This housing is the moving heart of a robot's wrist, where two axes cross at right angles; 200 a year. Datum is the crossing point, x along the tilting axis, y toward the tool.

- A fork holds it, with inner faces at x ±43 and a back wall at y −112. It tilts 150° either way.
- Left: a 70 mm steel hub, driven by a reducer, ends at x −30. It has a 12 mm pilot, 6 mm long, and six M6 threads on a 24 mm circle, whose screws must come from the right.
- Right: a bearing trunnion with a 36 mm spigot and a flange at x 41, for four M4 on 45 mm.
- Front: a reducer at y 62, with a 50 mm pilot 12 mm deep and six M4 on 70 mm.
- Inside: two greased mitre gears, 30 mm pitch diameter, meeting at the datum.
- Zeroing: with the tilt at zero, a 4 mm pin through the fork's right cheek, at y 37 and z 22 (z is up), enters the housing's side. A 4 mm notch on top of the nose's rim lines up with one in the tool flange.

Peak torque is 74 N·m. Keep it light: the arm lifts it at full stretch.

Everything depends on three bores being square and in line, so I mill it from a block of 6061-T6, in three holdings: each side with half of the outline, then the nose. The third is on an indexing table that turns about the tilting axis, so that the back and the top come round for their grease ports. At 200 a year a casting would save little, as nearly every face is machined anyway.

Seen along the tilting axis, the body is an 84 mm round with a short neck, well clear of the fork's back wall. It is 82 mm wide, which leaves 2 mm to each cheek.

A 36 mm bore runs from the right almost through, and stops at a wall 7 mm thick. It seats the trunnion, and it lets the six M6 screws and their key reach the hub: 24 mm circle plus 10 mm heads makes 34 mm. The hub's pilot hole is reamed in line with it.

A 42 mm bore from the nose is the gear room. Two M6 ports, at the back and on top, fill and vent it.

CAD program (build123d, mm):

```python
"""Wrist housing. J5 is the tilting axis, J6 the tool's."""

import math
from collections import namedtuple
from build123d import *

def top(z, x=0, y=0):
    return Plane((x, y, z), (1, 0, 0), (0, 0, 1))


def right(x, y=0, z=0):
    return Plane((x, y, z), (0, 1, 0), (1, 0, 0))


def left(x, y=0, z=0):
    return Plane((x, y, z), (0, 1, 0), (-1, 0, 0))


def front(y, x=0, z=0):
    return Plane((x, y, z), (-1, 0, 0), (0, 1, 0))


def back(y, x=0, z=0):
    return Plane((x, y, z), (1, 0, 0), (0, -1, 0))


def ring(circle, count, first=0):
    turns = [math.radians(first + 360 * k / count) for k in range(count)]
    return [(circle / 2 * math.cos(a), circle / 2 * math.sin(a)) for a in turns]


Facing = namedtuple("Facing", "plane shape stock")  # an open face at the plane
Pocket = namedtuple("Pocket", "plane shape stock")  # a floor at the plane, cleared inside shape
Bore = namedtuple("Bore", "plane d depth cored seat", defaults=(0, True))  # seat: H7, with a lead-in
Holes = namedtuple("Holes", "plane points d depth kind", defaults=("drill",))  # drill, blind, ream or flat
Taps = namedtuple("Taps", "plane points d depth through", defaults=(False,))
Slot = namedtuple("Slot", "plane start end width high")  # a floor at the plane, as wide as its cutter
PITCH = {3: 0.5, 4: 0.7, 5: 0.8, 6: 1, 8: 1.25, 10: 1.5, 12: 1.75, 14: 1, 16: 2, 20: 2.5}  # M14 is a fine thread
TAP_DRILL = {3: 2.5, 4: 3.3, 5: 4.2, 6: 5, 8: 6.8, 10: 8.5, 12: 10.2, 14: 13, 16: 14, 20: 17.5}
CLEAR = {3: 3.4, 4: 4.5, 5: 5.5, 6: 6.6, 8: 9, 10: 11, 12: 13.5, 16: 18, 20: 22}
CENTRE = [(0, 0)]
LEAD_IN = 0.8
ZERO = 4


def notch(face, rim, outward, depth):
    """A zero mark: a half-round notch in the rim of a face."""
    return Slot(face.offset(-depth), (rim[0] + 2 * ZERO * outward[0], rim[1] + 2 * ZERO * outward[1]), rim, ZERO, depth)


J5_OUT_D = 70
J6_PILOT = 50
J6_CASE_BOLTS = ring(70, 6)
WRIST_X = 41
J5_ZERO = [(37, 22)]
WRIST_R, WRIST_NECK, WRIST_NOSE, WRIST_NOSE_D = 42, 43, 62, 80
J5_HUB_X, J5_FLOOR_X, J5_HUB_PILOT, J5_HUB_BOLTS = 30, 23, 12, ring(24, 6, 30)  # a steel hub is screwed to the J5 reducer on the bench; its pilot centres it, and six M6, driven through the trunnion's seat, clamp it to the housing for 120 N m
TRUNNION_SPIGOT = 36
TRUNNION_BOLTS = ring(45, 4, 45)
WRIST_CUTS = {
    "J5 hub recess": Bore(left(-WRIST_X), J5_OUT_D + 1, WRIST_X - J5_HUB_X, 0, False),
    "J5 hub holes": Holes(left(-J5_HUB_X), J5_HUB_BOLTS, CLEAR[6], J5_HUB_X - J5_FLOOR_X),
    "trunnion seat": Bore(right(WRIST_X), TRUNNION_SPIGOT, WRIST_X + J5_FLOOR_X),
    "J5 hub seat": Holes(right(-J5_FLOOR_X), CENTRE, J5_HUB_PILOT, J5_HUB_X - J5_FLOOR_X + 1, "ream"),  # in line with the trunnion's seat
    "trunnion threads": Taps(right(WRIST_X), TRUNNION_BOLTS, 4, 9),
    "gear room": Bore(front(WRIST_NOSE), 42, WRIST_NOSE + 20, 0, False),
    "grease port": Taps(back(-WRIST_R), CENTRE, 6, WRIST_R - 20, True),
    "grease outlet": Taps(top(WRIST_R), CENTRE, 6, WRIST_R - 20, True),
    "J5 zero hole": Holes(right(WRIST_X), J5_ZERO, ZERO, 6, "ream"),
    "J6 zero notch": notch(front(WRIST_NOSE), (0, WRIST_NOSE_D / 2), (0, 1), 8),
    "J6 reducer seat": Bore(front(WRIST_NOSE), J6_PILOT, 14, 42),
    "J6 reducer threads": Taps(front(WRIST_NOSE), J6_CASE_BOLTS, 4, 11),
}
CUT = Mode.SUBTRACT


def outline(circles, grow=0.0):
    """The face inside a taut band round circles (u, v, r), which are given anticlockwise."""
    circles = [(Vector(u, v), r + grow) for u, v, r in circles]
    if len(circles) == 1:
        return Face(Wire.make_circle(circles[0][1], Plane(circles[0][0])))
    turns = [math.atan2((b - a).Y, (b - a).X) - math.acos((ra - rb) / (b - a).length) for (a, ra), (b, rb) in zip(circles, circles[1:] + circles[:1])]
    rim = lambda k, turn: circles[k][0] + Vector(math.cos(turn), math.sin(turn)) * circles[k][1]
    edges = []
    for k, turn in enumerate(turns):
        sweep = (turn - turns[k - 1]) % math.tau
        edges += [Edge.make_three_point_arc(rim(k, turn - sweep), rim(k, turn - sweep / 2), rim(k, turn)), Edge.make_line(rim(k, turn), rim((k + 1) % len(circles), turn))]
    return Face(Wire(edges))


def rods(plane, points, d, z0, z1, mode=Mode.ADD):
    add([Solid.make_cylinder(d / 2, z1 - z0, Plane(plane.from_local_coords((u, v, z0)), plane.x_dir, plane.z_dir)) for u, v in points], mode=mode)


def machined(*features):
    """Cuts facings, pockets, bores, slots, holes and threads."""
    for kinds in ((Facing, Pocket), (Bore, Slot), (Holes, Taps)):
        if tools := [tool for f in features if isinstance(f, kinds) for tool in removed_by(f)]:
            add(tools, mode=CUT)


def removed_by(f):
    if isinstance(f, (Facing, Pocket)):
        return [Solid.extrude(f.plane * outline(f.shape), f.plane.z_dir * (f.stock + 1))]
    if isinstance(f, Slot):
        return removed_by(Pocket(f.plane, [(*f.start, f.width / 2), (*f.end, f.width / 2)], f.high))
    if isinstance(f, Bore):
        r, lead = f.d / 2, LEAD_IN * f.seat
        return [revolved([(0, -f.depth), (r, -f.depth), *([(r, -lead)] if lead else []), (r + lead, 0), (0, 0)], f.plane)]
    steps = [(0, -f.depth), (f.d / 2, -f.depth), (f.d / 2, 0), (0, 0)]
    if isinstance(f, Taps) and not f.through:  # the tap drill goes two pitches further
        core, floor = TAP_DRILL[f.d] / 2, -f.depth - 2 * PITCH[f.d]
        steps[:1] = [(0, floor), (core, floor), (core, -f.depth)]
    return [revolved(steps, f.plane.shift_origin(f.plane.from_local_coords(uv))) for uv in f.points]


def revolved(profile, plane):
    return Solid.revolve(Face(Wire.make_polygon([plane.from_local_coords((r, 0, z)) for r, z in profile])), 360, Axis(plane.origin, plane.z_dir))


def wrist_side():
    """The wrist housing seen along J5."""
    with BuildSketch() as s:
        Circle(WRIST_R)
        Rectangle(WRIST_NECK, 2 * WRIST_R, align=(Align.MIN, Align.CENTER))
    return s.face()


with BuildPart() as p:
    extrude(right(0) * wrist_side(), WRIST_X, both=True)
    rods(front(0), CENTRE, WRIST_NOSE_D, WRIST_NECK, WRIST_NOSE)
    machined(*WRIST_CUTS.values())

result = p.part
```
